Design the pedal lever of a foot-operated clay thrower. All distances run rearward from its pivot axis.

It turns on a 10 mm shoulder screw between two rails 33 mm apart. A plain bush sits in each side: 12 mm outside, with an 18 mm flange 1 mm thick. On top, the lever carries a spring post from 31 to 91 mm, a chain lug at 199 mm and a 60 mm wide tread plate from 232 to 450 mm. All three are steel and are welded on.

At the bottom of the stroke its underside lands flat on a plate that reaches from 90 to 126 mm. A shooter may then stand on the tread with 900 N, centred at 341 mm. Rain and grit get everywhere. 3,000 are needed each year.

A closed tube gives flat faces for the welds and the landing, and resists the twist of a foot placed off centre. I choose S235 tube, 30 wide, 25 high and 3 mm thick. With the two bush flanges it measures 32 mm, leaving 1 mm of play between the rails.

The worst bending is at the rear edge of the landing plate: 900 x (341 - 126) = 194 N·m. The section modulus is about 1,890 mm³, so the stress is 103 MPa.

The tube is sawn to 426 mm, from 16 mm ahead of the pivot to 410 mm behind it. The tread plate overhangs the end by 40 mm. One 12 mm cross hole takes both bushes, so they line up. The lever is powder coated after welding.

The part in OpenSCAD (millimetres):

```openscad
// Lever.

$fn = 96;

TUBE_W = 30;
TUBE_H = 25;
LEVER_BUSH = [10, 12, 7, 18, 1];  // bore, outside, length, flange, its thickness
LEVER_L = 410;
LEVER_NOSE = 16;
LEVER_WALL = 3;
LEVER_R = 4;

module rounded_rect(w, h, r) {
    offset(r = r)
        square([w - 2 * r, h - 2 * r], center = true);
}

// Rectangular tube along y, about its axis.
module tube(rear, front, wall, r) {
    translate([0, front, 0])
        rotate([90, 0, 0])
            linear_extrude(height = front - rear)
                difference() {
                    rounded_rect(TUBE_W, TUBE_H, r);
                    rounded_rect(TUBE_W - 2 * wall, TUBE_H - 2 * wall, r - wall);
                }
}

module lever() {
    difference() {
        tube(-LEVER_L, LEVER_NOSE, LEVER_WALL, LEVER_R);
        rotate([0, 90, 0])
            cylinder(d = LEVER_BUSH[1], h = 2 * TUBE_W, center = true);
    }
}

lever();
```
